As a bolt cutter's edges wear, the user must be able to shift each jaw's tail by at least 0.4 mm either way, with a spanner and no loose parts. The bolt asked for here pins that tail in a forked lever and makes the shift. Depths count from the floor of a seat in the lever, 2.5 mm deep, which accepts a 17 mm hexagon in twelve positions. First comes a 14.0 mm bore to 3.85 mm, then a 13.3 mm slot holding the 13 mm jaw tail with its 12.5 mm bore, then an 11.0 mm bore to 23.5 mm. An M10 lock nut 9 mm high follows. The tail pushes with 19 kN. Annual need: 40,000, for outdoor use.

Turning an off-centre journal moves the tail without shims. I set the middle journal 0.5 mm off the axis, which covers the 0.4 mm asked. The hexagon head, 17 mm across flats and 6 mm high, sits in the notched seat and cannot creep under load; lifted out, it turns by 30 degrees at a time.

The bolt must go in from one side, so each step lies inside the one before. The neck is 13.95 mm, the eccentric 12.45 mm and the foot 10.95 mm. At 0.5 mm offset the eccentric still stays 0.25 mm inside the neck and 0.25 mm outside the foot.

Half the load on the foot gives about 100 MPa in shear. The bolt is 42CrMo4, cold headed, with the eccentric turned, then hardened and ground. The foot ends 2 mm before the lever's far face, so the nut bears on the lever.

CAD program (CadQuery, mm):

```python
"""Eccentric bolt. Lifted out of its seat and turned by steps of 30 degrees, it sets the gap between the edges."""

import math

import cadquery as cq

THROW = -0.5                                    # of the middle journal, sideways off the axis; toward the cutting edges at mid-range
FIT = 0.05
LEAD_IN = 0.5
JAW_T = 13
LEVER_T = 26
SLOT_W = JAW_T + 0.3
SEAT_DEPTH = 2.5
HEX_AF, HEX_D, HEX_H, HEX_EDGE = 17, 19.2, 6, (1.2, 0.5)        # for a 17 mm spanner
TAIL_BORES = (14, 12.5, 11)
LEVER_THREAD = 10
PITCH = 1.5
NUTS = {12: (18, 6, 1.5), 10: (16, 9, 2.5)}                     # ISO 4035, ISO 7719: across flats, height, bolt beyond it
NECK_L = (LEVER_T - SLOT_W) / 2 - SEAT_DEPTH
TAIL_JOURNALS = [(TAIL_BORES[0] - FIT, NECK_L, 0), (TAIL_BORES[1] - FIT, NECK_L + JAW_T, THROW),
                 (TAIL_BORES[2] - FIT, LEVER_T - SEAT_DEPTH - 2, 0)]


def bolt_shank(journals, thread, clamped):
    """A bolt under its head: the journals, then the thread, out through its nut."""
    shank = (
        cq.Workplane("XY")
        .circle(thread / 2)
        .extrude(-(clamped + sum(NUTS[thread][1:])))
        .faces("<Z")
        .chamfer(PITCH * 0.65)
    )
    for diameter, depth, offset in journals:
        shank = shank.union(cq.Workplane("XY").center(offset, 0).circle(diameter / 2).extrude(-depth))
    return (
        shank
        .edges(cq.selectors.BoxSelector((-1, -1, -depth - 0.01), (1, 1, -depth + 0.01)))
        .edges(cq.selectors.RadiusNthSelector(-1))
        .chamfer(0.8 * LEAD_IN)
    )


def hex_head():
    across, down = HEX_EDGE
    blank = (
        cq.Workplane("XZ")
        .polyline([(0, 0), (HEX_D / 2, 0), (HEX_D / 2, HEX_H - down), (HEX_D / 2 - across, HEX_H), (0, HEX_H)])
        .close()
        .revolve(360, (0, 0), (0, 1))
    )
    hexagon = cq.Workplane("XY").polygon(6, HEX_AF / math.cos(math.pi / 6)).extrude(HEX_H)
    return blank.intersect(hexagon)


result = hex_head().union(bolt_shank(TAIL_JOURNALS, LEVER_THREAD, LEVER_T - SEAT_DEPTH))
```
